Air in our robot vacuum passes from the bin to the fan through a shallow duct. The chassis forms its floor and side wall, the underside of the fan housing its roof. The joint between wall and roof needs a seal, 100,000 a year.

The wall's rim is about 1.9 mm thick and lies 1.34 mm below the roof. Its inner edge encloses 82.5 × 44 mm, with R3 corners at the front and R21 at the rear. Measured from that front inner edge, a port in the roof runs from 2 to 10 mm and is 40 mm wide, on the centreline. The fan's eye, 27 mm across, is centred at 60.5 mm. Neither may be covered.

The fan housing is lowered onto the rim once, at assembly, and may land a few tenths off. Three screws then hold it down on bosses of the chassis, which set the gap. Suction is at most 800 Pa; the air is filtered and dry.

With a 1.34 mm gap and only 800 Pa to hold, soft foam is enough. A 2 mm sheet is squeezed by a third, which takes up moulding errors without lifting the housing.

The ring follows the wall and is 4 mm wide, about 1 mm more than the rim on each side. The housing can land a few tenths off and the rim still presses into foam all round. The inner edge lies 1 mm inside the duct, and that still leaves 1 mm to the port at the front and sides.

Outside it measures 88.5 × 50 mm. The corners are concentric with the wall's, R6 in front and R24 at the rear. It is a flat ring of one thickness, so a steel-rule die cuts it in one stroke. The sheet is self-adhesive on one face, and the ring is stuck to the underside of the housing before that is lowered.

The part in FreeCAD (millimetres):

```python
"""Duct gasket, not yet squeezed. x runs rearward from the robot's centre: the duct's front inner edge is at x = 23. The upper face, z = 2, sticks to the roof."""

import math
import FreeCAD as App
import Part
from FreeCAD import Vector

FAN = (83.5, 0)
DUCT_Y = 22
FAN_PORT_X = (25, 33)
GASKET_W = 4
DUCT_GASKET_T = 2


def polygon(*corners):
    """The third number rounds a corner."""
    points = [Vector(x, y, 0) for x, y, radius in corners]
    arcs = []
    for i, (x, y, radius) in enumerate(corners):
        point = points[i]
        before = (points[i - 1] - point).normalize()
        after = (points[(i + 1) % len(points)] - point).normalize()
        half_angle = before.getAngle(after) / 2
        setback = radius / math.tan(half_angle)
        middle = point + (before + after).normalize() * (radius / math.sin(half_angle) - radius)
        arcs.append(Part.Arc(point + before * setback, middle, point + after * setback).toShape())
    edges = []
    for arc, following in zip(arcs, arcs[1:] + arcs[:1]):
        edges += [arc, Part.makeLine(arc.Vertexes[-1].Point, following.Vertexes[0].Point)]
    return Part.Face(Part.Wire(edges))


def duct_outline(grow=0):
    front, back, half = FAN_PORT_X[0] - 2 - grow, FAN[0] + DUCT_Y + grow, DUCT_Y + grow
    return polygon((front, -half, 3 + grow), (back, -half, half - 1), (back, half, half - 1), (front, half, 3 + grow))


outer = duct_outline(GASKET_W - 1).extrude(Vector(0, 0, DUCT_GASKET_T))
inner = duct_outline(-1).extrude(Vector(0, 0, DUCT_GASKET_T))
gasket = outer.cut(inner)

result = gasket
Part.show(result)
```
